Background: a tool socket's bearings go into their housing from below, and this part closes the opening. Datum: the socket's axis and the housing's underside.

Requirements:
- Fit a recess 64.6 mm square and 3 mm deep, with 9.3 mm corner radii. Four M3 threads lie on a 50 mm square.
- Nothing may stand more than 0.1 mm below the underside.
- Support a wave spring, 57.5 mm outside and 52 mm inside, that presses down with 150 N at the recess floor's level.
- Let a nut 50.5 mm across turn freely through the middle, with a gap narrow enough to hold back card dust and foam crumbs.
- Come off for bearing changes.
- 400 a year.

A flat plate as thick as the recess is deep does everything here, so it is laser-cut from 3 mm 6061-T6. The screw holes are drilled and countersunk in a jig, and the plate is anodised.

The outline is 64 mm square with 9 mm corners, 0.3 mm clear of the recess on every side. The centre hole is 51.5 mm. That leaves 0.5 mm round the turning nut as a dust gap, and still puts metal under the whole width of the spring, whose inside is 52 mm.

The spring's 150 N is 38 N per screw. Countersinks 6.8 mm across bring the M3 heads level with the underside, and 6 mm of plate remains between each of them and the centre hole.

CAD program (build123d, mm):

```python
"""Lower cap."""

from build123d import *

CLEAR = {3: 3.4, 4: 4.5, 5: 5.5}
COUNTERSINK_D = 6.8  # for ISO 10642 M3
CAP_W = 64
CAP_R = 9
CAP_T = 3
CAP_HOLE = 51.5
CAP_SCREWS = 50
DOWN = (0, 0, -1)
BELOW = (Align.CENTER, Align.CENTER, Align.MAX)
SIDES = (-1, 1)


def square(side, z):
    return [(a * side / 2, b * side / 2, z) for a in SIDES for b in SIDES]


def facing(point, way):
    """A place whose z points the given way: out of a face, or from a screw's tip to its head."""
    return Plane(origin=point, z_dir=way).location


def on(points, way):
    return Locations(*[facing(p, way) for p in points])


def bored(d, depth, lead=0.0):
    """A flat-bottomed or through hole into the face, with a lead-in chamfer."""
    Cylinder(d / 2, depth, align=BELOW, mode=Mode.SUBTRACT)
    if lead:
        Cone(d / 2, d / 2 + lead, lead, align=BELOW, mode=Mode.SUBTRACT)


def rounded(corners):
    """An outline through corners (x, y) or (x, y, radius)."""
    with BuildSketch() as sketch:
        Polygon(*[c[:2] for c in corners], align=None)
        for x, y, r in (c for c in corners if len(c) > 2):
            fillet(sketch.vertices().sort_by_distance((x, y, 0))[0], r)
    return sketch.sketch


def box(x0, x1, y0, y1, r=0):
    return rounded([(x, y, r) if r else (x, y) for x, y in ((x0, y0), (x1, y0), (x1, y1), (x0, y1))])


def cap_outline(play=0.0):
    half = CAP_W / 2 + play
    return box(-half, half, -half, half, CAP_R + play)


with BuildPart() as part:
    extrude(cap_outline(), CAP_T)
    with on([(0, 0, 0)], DOWN):
        bored(CAP_HOLE, CAP_T)
    with on(square(CAP_SCREWS, 0), DOWN):
        bored(CLEAR[3], CAP_T, (COUNTERSINK_D - CLEAR[3]) / 2)

result = part.part
```
